- A small servo motor drives a belt. This part holds the motor and lets the fitter set the belt's tension. Datum: the motor's axis.
- Motor: 40 mm square flange, 5 thick, with a 30 mm pilot 2.5 long and two M4 clearance holes on a 46 mm circle, at 45° and 225°. Its M4 x 10 screws go in from the motor's side.
- Support: a flat floor in a pocket 60.4 mm wide, with M4 threads at (±25, ±9). The motor's flange passes through a window in that floor.
- Adjustment: 2 mm up and 2 mm down.
- The pulley, 26 mm over its rims, starts 5 mm behind the flange's face.
- Torque: 0.955 N m at peak. Make 200 a year.

Five millimetres is the natural thickness here. An M4 x 10 screw through the 5 mm flange then ends flush with the plate's far face, and the plate stops where the pulley begins.

The 30 mm bore goes right through. It centres the motor's pilot, and at the other end it leaves 2 mm all round the pulley's 26 mm rim, so the two cannot rub.

The plate is 60 x 40 mm. With 0.2 mm to each side of the pocket it slides straight, so the belt stays square while it is tensioned. Four upright slots, 4.5 mm wide, allow the 2 mm each way.

It is milled from 6061-T6. Bore, slots and threads are all cut from the motor's side in one set-up, which keeps them true to each other; the plate is then turned over and faced to thickness.

The part in CadQuery (millimetres):

```python
"""Motor plate."""

import cadquery as cq

LEAD_IN = 0.5
CLEARANCE = {2: 2.4, 3: 3.4, 4: 4.5, 5: 5.5}

MOTOR_SIDE = 40
MOTOR_PILOT = 30
MOTOR_PLATE_X, MOTOR_PLATE_T, TENSION = 30, 5, 2  # the plate slides by TENSION each way
TENSION_SPOTS = [(25, -9), (-25, -9), (25, 9), (-25, 9)]  # from the motor's axis

plate = (
    cq.Workplane("XY")
    .box(2 * MOTOR_PLATE_X, MOTOR_SIDE, MOTOR_PLATE_T, centered=(True, True, False))
    .edges("|Z")
    .fillet(6.5)
)

plate = (
    plate.faces(">Z")
    .workplane(origin=(0, 0, 0))
    .pushPoints(TENSION_SPOTS)
    .slot2D(2 * TENSION + CLEARANCE[4], CLEARANCE[4], 90)
    .cutThruAll()
)

# An H7 bore on the piece's axis, with its lead-in.
plate = (
    plate.faces(">Z")
    .workplane(origin=(0, 0, 0))
    .cskHole(MOTOR_PILOT, MOTOR_PILOT + 2 * LEAD_IN, 90)
)

# 40 mm servo flange
plate = (
    plate.faces(">Z")
    .workplane(origin=(0, 0, 0))
    .polarArray(46 / 2, 45, 360, 2)
    .hole(4)
)

result = plate
```
